We need the block that guides a plate carrier through a short sideways shift on a microplate dispenser. It rides on a rail carriage, with a 3 mm plate between them. The carriage is 27 mm wide across the rail and 45 mm long, with four M3 threads on a 20 x 20 mm square, 3.5 mm deep.

Take the top of the 3 mm plate and the carriage's centre as datum. Two 6 mm rods run across the rail, 18 mm either side of centre and 7 mm up. They slide 4.5 mm in bought bushes, 8 mm outside and 6 mm long. A bought M4 ball plunger, 9 mm long, must press on one rod midway between its bushes, where the rod has its notches.

The carrier and a full plate hang about 7 N on the rods, 93 mm in front of centre. The shuttle's front face is the rear stop of the shift. Quantity: 300 a year. Dry indoor use.

The rods must stay parallel and carry 7 x 93 = 650 N mm without tilting much, so guide length matters more than strength. The block is as wide as the carriage, 27 mm. With a bush at each end of a bore, the bush middles are 21 mm apart and the front pair takes 7 x 103.5 / 21 = 35 N.

It is sawn from 6061 flat bar, 27 x 60 x 14 mm. Both bores are reamed straight through on the mill, so front and rear bushes share one axis. They are 8 H7, 8.000 to 8.015 mm: bought bushes are made slightly over 8 mm to press into such a hole, and one of 7.98 mm, at least 0.02 mm tighter, would close them onto the rods. A height of 14 mm leaves 3 mm of metal above and below each bore.

Four 3.4 mm holes take long screws down into the carriage. They lie between the bores, with 2.3 mm of wall. An M4 thread from the end face breaks into one bore at mid-length. The 15 mm between the bushes is open there, so the ball reaches the rod.

CAD program (OpenSCAD, mm):

```openscad
// Shuttle.

$fn = 96;

CARRIAGE_W = 27;
CARRIAGE_HOLES = [for (a = [-10, 10], b = [-10, 10]) [a, b]];
SHUTTLE = [CARRIAGE_W, 60, 14];
SHIFT_RODS = [[-18, 7], [18, 7]];  // y, z
SHIFT_BUSH = [8, 6];
CLEAR_3 = 3.4;
SHIFT_DETENT = [0, SHUTTLE[1] / 2, SHIFT_RODS[1][1]];
eps = 0.01;

difference() {
    translate([-SHUTTLE[0] / 2, -SHUTTLE[1] / 2, 0])
        cube(SHUTTLE);

    // shift rod bushes, along x: ream 8 H7, the bushes are made oversize to press in
    for (p = SHIFT_RODS)
        translate([0, p[0], p[1]])
            rotate([0, 90, 0])
                cylinder(d = SHIFT_BUSH[0], h = SHUTTLE[0] + 2 * eps, center = true);

    // carriage screws
    for (p = CARRIAGE_HOLES)
        translate([p[0], p[1], -eps])
            cylinder(d = CLEAR_3, h = SHUTTLE[2] + 2 * eps);

    // detent, from the +y face into the rod's bore
    translate(SHIFT_DETENT + [0, eps, 0])
        rotate([90, 0, 0])
            cylinder(d = 4, h = 10 + eps);
}
```
